This block joins a column to a horizontal beam and lets both slide. Datum: beam axis at the column's middle plane; x back, y up, z along the beam.

- Beam: 49.9 tube along z. Column: 49.9 tube along y, at x 60.
- Each runs in two bushes, 55 outside, 20 long.
- Keys 10 x 36 enter the beam from the front at z -50, and the column from -z at y -20; each has two M5 screws 48 apart.
- A lift nut, 22 across, pushes up at x 150, its flange at y -80.
- A cross screw at x 98, y 15 runs in two 14 mm bushes with flanges at z ±39.
- One M10 clamping lever locks each tube.
- With the beam drawn in, its end joint comes to z 2.5 and back to x 28.
- Loads: 140 N m on the column, 110 on the beam, 700 N lifted.
- 400 a year.

Two crossing tubes must stay square under an overhanging load, so everything goes into one piece of 6061, milled from a block and bored both ways. Bush spacing settles the size. The column bore is 120 long, its bushes 100 apart: 140 N m makes 1.4 kN on each, or 1.4 MPa. The beam bore is 100 long, its bushes 80 apart, with the same 1.4 kN from 110 N m.

The beam bore runs from z -100 to 0 only. Beyond that the front is cut away back to x 29, which clears the joint by 1 mm and leaves 3.5 mm of wall at the column's bush seats. Between the two bores 7 mm remain.

An arm 32 high reaches back for the lift nut, and a boss carries the cross screw. Slots through the 13.5 mm walls take the keys, and M10 holes reach each tube for the levers. The outline has 11 mm corners; the block is deburred and painted.

CAD program (CadQuery, mm):

```python
"""Cross block. About the beam's axis, which lies along z."""

import cadquery as cq

TUBE_STOCK = 50
COLUMN_Y = 50
BEAM_Y = -10
BLOCK_H, BLOCK_LOW, BLOCK_SIDE, BEAM_SLEEVE, BLOCK_NOTCH, GUIDE_Z, LOCK_Z = 80, -80, 39, 100, 29, -20, -52
BUSH_D = 55
BUSH_L = 20
SCREW_BUSH_D = 14
LIFT_OFFSET, CROSS_SCREW_Y, CROSS_SCREW_Z = 90, 98, 15  # the lift and cross screws each end in a handwheel behind the column, with 25 round it for the fingers
KEYWAY_W = 10
GUIDE_KEY_L = 36
GUIDE_KEY_SCREWS = (-24, 24)
NUT_D = 22


def drill(plane, point, d, depth):
    return cq.Workplane(plane, origin=point).circle(d / 2).extrude(depth)


def rounded(points, radius):
    return cq.Sketch().polygon([*points, points[0]]).vertices().fillet(radius)


BEAM_KEY_AT = cq.Plane((-BLOCK_SIDE, 0, -BEAM_SLEEVE / 2), xDir=(0, 0, 1), normal=(-1, 0, 0))
COLUMN_KEY_AT = cq.Plane((COLUMN_Y - BEAM_Y, GUIDE_Z, -BLOCK_SIDE), xDir=(0, 1, 0), normal=(0, 0, -1))

column, half, side = COLUMN_Y - BEAM_Y, BLOCK_H / 2, BLOCK_SIDE
lug, boss = column + LIFT_OFFSET + 22, CROSS_SCREW_Y + 16
outline = [(-side, half), (-side, -half), (column - side, -half), (column - side, BLOCK_LOW), (lug, BLOCK_LOW), (lug, BLOCK_LOW + 32),
           (column + side, BLOCK_LOW + 32), (column + side, -16), (boss, 0), (boss, half)]
sleeve = [(-side, half), (-side, -half), (side, -half), (side, half)]

block = cq.Workplane("XY", origin=(0, 0, -side)).placeSketch(rounded(outline, 11)).extrude(2 * side)
block = block.union(
    cq.Workplane("XY", origin=(0, 0, -BEAM_SLEEVE)).placeSketch(rounded(sleeve, 11)).extrude(BEAM_SLEEVE - side)
)

# room for the beam's end joint when the beam is drawn in
block = block.cut(
    cq.Workplane("XY", origin=(-side - 1, -100, 0)).box(BLOCK_NOTCH + side + 1, 200, side, centered=False)
)

for plane, start, last_bush, length in (
    ("XY", (0, 0, -BEAM_SLEEVE), (0, 0, -BUSH_L), BEAM_SLEEVE),
    ("ZX", (column, BLOCK_LOW, 0), (column, half - BUSH_L, 0), half - BLOCK_LOW),
):
    block = block.cut(drill(plane, start, TUBE_STOCK + 1, length))
    block = block.cut(drill(plane, start, BUSH_D, BUSH_L))
    block = block.cut(drill(plane, last_bush, BUSH_D, BUSH_L))

block = block.cut(drill("XY", (CROSS_SCREW_Y, CROSS_SCREW_Z, -side), SCREW_BUSH_D, 2 * side))
block = block.cut(drill("ZX", (column + LIFT_OFFSET, BLOCK_LOW, 0), NUT_D, 32))

for place in (BEAM_KEY_AT, COLUMN_KEY_AT):  # guide keys
    block = block.cut(cq.Workplane(place).slot2D(GUIDE_KEY_L, KEYWAY_W).extrude(-16))
    block = block.cut(cq.Workplane(place).pushPoints([(u, 0) for u in GUIDE_KEY_SCREWS]).circle(5 / 2).extrude(-16))

block = block.cut(drill("ZX", (0, 0, -BEAM_SLEEVE / 2), 10, half))  # clamping levers
block = block.cut(drill("XY", (column, LOCK_Z, 0), 10, side))

result = block
```
